- Takes the motor's drive in a cable cutter's gearbox and passes it to a small pinion on the same axle.
- Datum: the case face behind the wheel, distances forward.
- Driving pinion: 19 teeth, module 0.5, 20°, axis 23.0 mm away, toothed from 1.5 to 9.5 mm.
- Driven pinion: 17 teeth, module 0.7, hardened, 13.3 mm over its tips, from 0.1 to 12.4 mm. The wheel must sit on it and turn with it, flush with its rear end.
- Neighbour to clear: a gear 50.4 mm across on an axis 30.45 mm away, rear face at 6.3 mm. End float can bring the two 1.1 mm closer.
- Also to clear: the motor's round boss, 13 mm across on the driving pinion's axis, which stands out to 1.0 mm.
- Torque: up to 0.4 N m, where an overload clutch slips. Greased.
- Reduction wanted: about 3.8:1. Quantity: 3,000 a year.

With 73 teeth the wheel fits the 23 mm centre distance and gives 3.84:1. The large gear in front overlaps it, so width is scarce. The teeth are 3 mm wide and end 4.6 mm from the case, which leaves 1.7 mm against 1.1 mm of float.

At 0.4 N m the tooth force is 0.4 / 0.01825 = 22 N, little for 3 mm of steel. 42CrMo4 bar at 30 HRC therefore needs no further hardening.

Wheel and pinion are separate pieces, because a hob could not run out between them. The driven pinion's own teeth make the joint: the wheel's bore is broached to the same 17-tooth form, 0.04 mm tight on flanks and tips, and pressed on. A hub 20 mm across and 1.5 mm long behind the teeth lengthens that grip to 4.5 mm and brings the teeth forward onto the driving pinion, 0.6 mm clear of the motor's boss.

The model, in CadQuery:

```python
"""First wheel. z = 0 is the front face of the teeth, 4.6 mm forward of the case face; z runs back toward the case, with the hub behind the teeth."""

from math import acos, cos, degrees, pi, radians, sin, tan
import cadquery as cq

PRESSURE, BACKLASH = 20, 0.05
FINE = 0.5
FIRST_TEETH = 73
MODULE = 0.7
SUN_TEETH = 17
SPLINE_BORE = 11.2
SPLINE_GRIP = 0.04
FIRST_W = 3
HUB_D = 20
HUB_L = 1.5


def polar(r, angle):
    return r * cos(radians(angle)), r * sin(radians(angle))


def teeth(count, module, backlash=BACKLASH, addendum=1):
    """An involute gear's outline, with a tooth on +x."""
    pitch = module * count / 2
    base, root, tip = pitch * cos(radians(PRESSURE)), pitch - 1.25 * module, pitch + module * addendum
    involute = lambda r: tan(acos(base / r)) - acos(base / r)
    half = lambda r: degrees((pi / 2 - backlash / module) / count + involute(pitch) - involute(max(r, base)))
    foot, step = max(base, root), 360 / count
    outline = cq.Workplane("XY")
    for k in range(count):
        up, down = ([polar(r, k * step + side * half(r)) for r in (root, foot, (foot + tip) / 2, tip)] for side in (-1, 1))
        outline = outline.lineTo(*up[0]) if k else outline.moveTo(*up[0])
        if foot > root:
            outline = outline.lineTo(*up[1])
        outline = outline.threePointArc(up[2], up[3]).lineTo(*down[3]).threePointArc(down[2], down[1])
        if foot > root:
            outline = outline.lineTo(*down[0])
    return outline.close()


width = FIRST_W
hub = HUB_L

# the driven pinion's own teeth, tight on flank and tip, carry the torque
spline = teeth(SUN_TEETH, MODULE, backlash=BACKLASH + SPLINE_GRIP, addendum=1 - SPLINE_GRIP / 2 / MODULE).extrude(width + hub)

wheel = (
    teeth(FIRST_TEETH, FINE)
    .extrude(width)
    .union(cq.Workplane("XY").circle(HUB_D / 2).extrude(width + hub))
    .cut(cq.Workplane("XY").circle(SPLINE_BORE / 2).extrude(width + hub))
    .cut(spline)
)

result = wheel
```
